Carries a yacht's steering wheel on its shaft fitting, turning and sliding, and passes the torque to five clutch pins. Datum: front face of the fitting's Ø88 flange, against which the part seats.

- Journal: Ø46.9, 60 mm long, 1 mm end chamfer. The part slides up to 8 mm forward on it.
- Two split plastic bearing rings: Ø53 outside, Ø47 bore, 5 wide.
- Wheel hub: Ø87, bore Ø59 H7, from 10 to 62 mm; rear edge bevelled 3.5 x 45°; bore opened to Ø60 for its first 6 mm.
- Ahead of the hub, a ring with a Ø59 recess needs centring; a bronze collar pushes on the part at 63 mm.
- On Ø72, every 72°: M5 screws from 120°, reaching back to 2.5 mm; pins from 134°, shank Ø7.04 h7, 10 long.
- Torque 250 N·m; up to 3.5 kN on one pin.
- Salt water, greased.
- 300 a year.

One piece has to guide, centre and drive, so it is a flange with a long sleeve, turned from 316 hollow bar.

The flange is Ø86 x 10, which gives the pins their full 10 mm of seat. The seats are Ø7 H7, for a press fit of 0.01 to 0.04 mm. They and the M5 holes go right through, so they can be drilled and reamed from one side.

The sleeve is Ø58.94, a sliding fit in the hub. It ends at 63 mm, so its last 1 mm, half of it chamfer, centres the ring in front, and its end meets the collar.

The bearing grooves start at 3 and 45 mm. That uses most of the journal's length: slid 8 mm out, the front groove ends at 58.2 mm, still on the full diameter. About 3 mm of wall remains outside the front groove. The Ø47.6 bore keeps steel off the journal.

At the sleeve's root a Ø59.6 step keeps the facing cutter off the fit. A 2.5 mm lip covers the hub's bevel with 0.3 mm of radial gap, so the flat faces seat first.

The model, in OpenSCAD:

```openscad
// Base ring.

$fn = 192;

EDGE = 0.5;
CHAMFER = 1;
HUB_L = 52;
HUB_BORE = 59;
PAIRS = 5;
// pins and screws lie between hollows in the wheel hub
BOLT_CIRCLE = 72;
PIN_ANGLE = 134;
SCREW_ANGLE = 120;
RING_D = 86;
RING_T = 10;
// the lip stands 0.3 clear of the hub's bevel, so the flat faces seat
LIP_H = 2.5;
LIP_LAND = 0.2;
// the sleeve's nose centres the retaining ring
SLEEVE_D = HUB_BORE - 0.06;
SLEEVE_L = HUB_L + 1;
RING_BORE = 47.6;
SLEEVE_ROOT_D = HUB_BORE + 0.6;  // keeps the cutter of the hub's seat off the sleeve
BEARING_D = 53;
BEARING_W = 5;
BEARING_FIRST = 3;
BEARING_GAP = 42;
BEARING_PLAY = 0.2;
PIN_SEAT_D = 7;
SCREW_D = 5;
LIP_R = RING_D / 2 - LIP_LAND - LIP_H;
BEARING_STATIONS = [BEARING_FIRST, BEARING_FIRST + BEARING_GAP];

length = RING_T + SLEEVE_L;
eps = 0.01;

// The cutters of the holes of diameter d on the bolt circle, the first at this angle.
module bolt_holes(d, angle) {
    for (i = [0 : PAIRS - 1])
        rotate([0, 0, angle + i * 360 / PAIRS])
            translate([BOLT_CIRCLE / 2, 0, -eps])
                cylinder(d = d, h = RING_T + LIP_H + eps);
}

// Half section of the ring: x is the radius, y the height.
module ring_profile() {
    difference() {
        polygon([
            [RING_BORE / 2 + CHAMFER, 0],
            [RING_D / 2 - CHAMFER, 0],
            [RING_D / 2, CHAMFER],
            [RING_D / 2, RING_T + LIP_H],
            [LIP_R + LIP_H, RING_T + LIP_H],
            [LIP_R, RING_T],
            [SLEEVE_ROOT_D / 2, RING_T],
            [SLEEVE_ROOT_D / 2, RING_T + LIP_H],
            [SLEEVE_D / 2, RING_T + LIP_H],
            [SLEEVE_D / 2, length - EDGE],
            [SLEEVE_D / 2 - EDGE, length],
            [RING_BORE / 2 + EDGE, length],
            [RING_BORE / 2, length - EDGE],
            [RING_BORE / 2, CHAMFER]
        ]);
        for (z = BEARING_STATIONS)
            translate([0, z])
                square([BEARING_D / 2, BEARING_W + BEARING_PLAY]);
    }
}

difference() {
    rotate_extrude() ring_profile();
    bolt_holes(PIN_SEAT_D, PIN_ANGLE);
    bolt_holes(SCREW_D, SCREW_ANGLE);
}
```
